- Extends the edge of a robot's carriage so that it meets an end buffer at the right point of travel.
- Datum: the left edge of the carriage's back plate, which is 19 thick. An M10 thread enters that edge at mid-thickness, 18 deep.
- At the end of the stroke, the buffer's free face is 154 from the datum, square to the thread's axis.
- The buffer is polyurethane, 32 in diameter, in line with the thread.
- The plate's edge must stay clear of the saddle, which is 39 beyond it at the end of the stroke, while the buffer squeezes.
- Force: up to 28 kN of compression if the axis arrives at full speed.
- Made 50 times a year; indoor use.

The load is pure compression along the axis, so a straight bar with a stud will do. I turn it from 32 mm hexagon in free-cutting 11SMnPb30. The hexagon's inscribed circle equals the buffer's diameter, so the end covers the whole buffer when they meet. Squeezed to half its length, though, the buffer swells to about 44 mm and bulges over the flats, where sharp edges could cut into it. So I round the end's edges by 1 mm, on a belt after turning, as the rounding follows the hexagon. The flat that is left is 30 mm across and still covers the buffer's face, whose own rim is rounded by 8 mm. The flats take a spanner without further machining.

The body is 154 mm long, as the stroke demands. At 28 kN its 887 mm² section sees only 32 MPa. The force passes through the shoulder into the plate's edge and not through the thread, which merely holds the striker on.

The M10 stud is 15 mm long and ends short of the 18 mm hole's bottom. A relief 3 mm wide and 7.7 mm in diameter behind the thread lets the shoulder pull up tight, and a 1 mm chamfer starts the thread.

The part in build123d (millimetres):

```python
"""Striker. Its end covers the whole face of the buffer."""

from build123d import *

RELIEF = {6: (4.6, 2), 10: (7.7, 3)}  # diameter and width of a thread's relief
BUFFER_D = 32
BUFFER_L = 40
Y_RANGE = (-785, 915)
Y_STOP = 1260
BACK_LEFT = -281
STRIKER_L = BACK_LEFT + Y_RANGE[0] + Y_STOP - BUFFER_L  # leaves the left buffer all its squeeze before the back plate is at the saddle
STRIKER_HEX, STRIKER_STUD = BUFFER_D, 15


def ring(bore, outside, z0, z1, mode=Mode.ADD):
    """A ring about z; a disc if it has no bore."""
    with BuildSketch(Plane.XY.offset(z0)) as section:
        Circle(outside / 2)
        if bore:
            Circle(bore / 2, mode=Mode.SUBTRACT)
    extrude(section.sketch, z1 - z0, mode=mode)


length = STRIKER_L

with BuildPart() as striker:
    with BuildSketch():
        RegularPolygon(STRIKER_HEX / 2, 6, major_radius=False)
    extrude(amount=length)
    ring(0, 10, -STRIKER_STUD, 0)
    chamfer(striker.edges().group_by(Axis.Z)[0], 1)
    fillet(striker.edges().group_by(Axis.Z)[-1], 1)  # the squeezed buffer bulges over these edges
    ring(RELIEF[10][0], STRIKER_HEX, -RELIEF[10][1], 0, Mode.SUBTRACT)

result = striker.part
```
